Two pumps on a drone's spray tank draw from one outlet through a shared strainer, and this piece joins the three; 500 a year. Datum: its middle, on the line between the pumps. The pumps' inlets point at each other along that line, 21.8 mm across and 22 mm long, with shoulders 61.6 mm from the middle. Each has two O-rings of 2.5 mm cord on an 18 mm root, and must be free to move a little, since the pumps are held elsewhere. Square to that line, an HDPE outlet pipe of 32 mm comes from the tank, and an HDPE neck of 32 mm for the strainer's cap is welded on opposite. The strainer, 22 mm across, reaches from cap to pipe. Each pump draws up to 12 L/min of crop chemicals.

Pipe and neck are welded on, so the body has to be HDPE as well. At 500 a year I turn it from rod, 44 mm across and 120 long, which leaves 1.6 mm to each pump's shoulder for movement.

Each end is bored 22 mm for 24 mm of depth. The O-rings then have 2 mm of room for 2.5 mm of cord, a squeeze of a fifth, and a tapered mouth leads them in. Between the seats a 20 mm bore carries the flow: 12 L/min at about 0.6 m/s.

The strainer lies across the middle in a 27 mm bore, so 2.5 mm stays free all round for liquid that leaves its mesh. On both sides of that bore a flat seat, 32.2 mm wide and 14 mm from the axis, locates pipe and neck for welding and keeps them in line, so that the strainer slides through.

CAD program (CadQuery, mm):

```python
"""Pump manifold. Both ends are bored for the O-rings of the pumps' inlets; the filter lies across the middle, from its cap to the spigot."""

import cadquery as cq

BOTH = (1, -1)
MANIFOLD_L = 120
MANIFOLD_D = 44
MANIFOLD_SEAT = 14
FILTER_ROOM = 27
PORT_D = 32
INLET_D = 22
INLET_L = 22

INLET_SEAT = [(INLET_D / 2 + 1, MANIFOLD_L / 2), (INLET_D / 2, MANIFOLD_L / 2 - 2.5), (INLET_D / 2, MANIFOLD_L / 2 - INLET_L - 2), (10, MANIFOLD_L / 2 - INLET_L - 2)]
MANIFOLD_END = [(MANIFOLD_D / 2, MANIFOLD_L / 2 - 1), (MANIFOLD_D / 2 - 1, MANIFOLD_L / 2), *INLET_SEAT]
MANIFOLD = MANIFOLD_END + [(r, -z) for r, z in MANIFOLD_END[::-1]]

part = cq.Workplane("XZ").polyline(MANIFOLD).close().revolve(360, (0, 0, 0), (0, 1, 0))
part = part.cut(cq.Workplane("XZ").circle(FILTER_ROOM / 2).extrude(MANIFOLD_D, both=True))
for s in BOTH:
    port = cq.Workplane("XZ", origin=(0, -s * MANIFOLD_SEAT, 0)).circle((PORT_D + 0.2) / 2).extrude(s * (MANIFOLD_D - MANIFOLD_SEAT))
    part = part.cut(port)

result = part
```
